A drone's leg ends in two flat 2 mm plates, 7 mm apart between their inner faces. An M3 screw passes through both, and the plates' ends are rounded to 6 mm about it. We need the piece that goes between them and meets the ground: earth, stubble, sometimes concrete.

It also keeps the plates apart when the screw is tightened. When the leg is folded, this piece is the stop. The screw's centre then lies 15.1 mm from the axis of an anodised 16 mm arm tube that crosses it at right angles, and the tube must not be scratched.

A hard landing puts about 80 N on one foot, and a furrow can push it sideways with 54 N. Quantity: 240 a year.

I turn it from acetal rod in one chucking. Acetal wears well on grit, soaks up little water and is softer than the anodised tube it rests on.

The folded position sets the diameter. From the screw to the tube's surface is 15.1 - 8 = 7.1 mm, so a 14 mm foot comes to rest on the tube with 0.1 mm to spare. It also stands 1 mm proud of the plates' rounded ends, so plastic and not sheet edge meets the ground.

The length is 7 mm, the distance between the plates, and the bore is 3.2 mm for the screw. The flat ends are 12.8 mm across, which gives the plates a broad face to clamp on. From there the rim tapers out to full diameter over 1 mm. A groove 1.5 mm wide and 1.5 mm deep runs round the middle; folded, the tube bears on its two edges.

The model, in CadQuery:

```python
"""Foot."""

import cadquery as cq

M3_CLEAR = 3.2
LEG_GAP = 7
FOOT_D = 14

FOOT_SKIN = [(FOOT_D / 2 - 0.6, 0), (FOOT_D / 2, 1), (FOOT_D / 2, LEG_GAP - 1), (FOOT_D / 2 - 0.6, LEG_GAP)]
FOOT_GROOVE = (11, 1.5)  # diameter, width

groove = (
    cq.Workplane("XY")
    .workplane(offset=(LEG_GAP - FOOT_GROOVE[1]) / 2)
    .circle(FOOT_D)
    .circle(FOOT_GROOVE[0] / 2)
    .extrude(FOOT_GROOVE[1])
)

foot = (
    cq.Workplane("XZ")
    .polyline([(M3_CLEAR / 2, 0), *FOOT_SKIN, (M3_CLEAR / 2, LEG_GAP)])
    .close()
    .revolve(360, (0, 0, 0), (0, 1, 0))
    .cut(groove)
)

result = foot
```
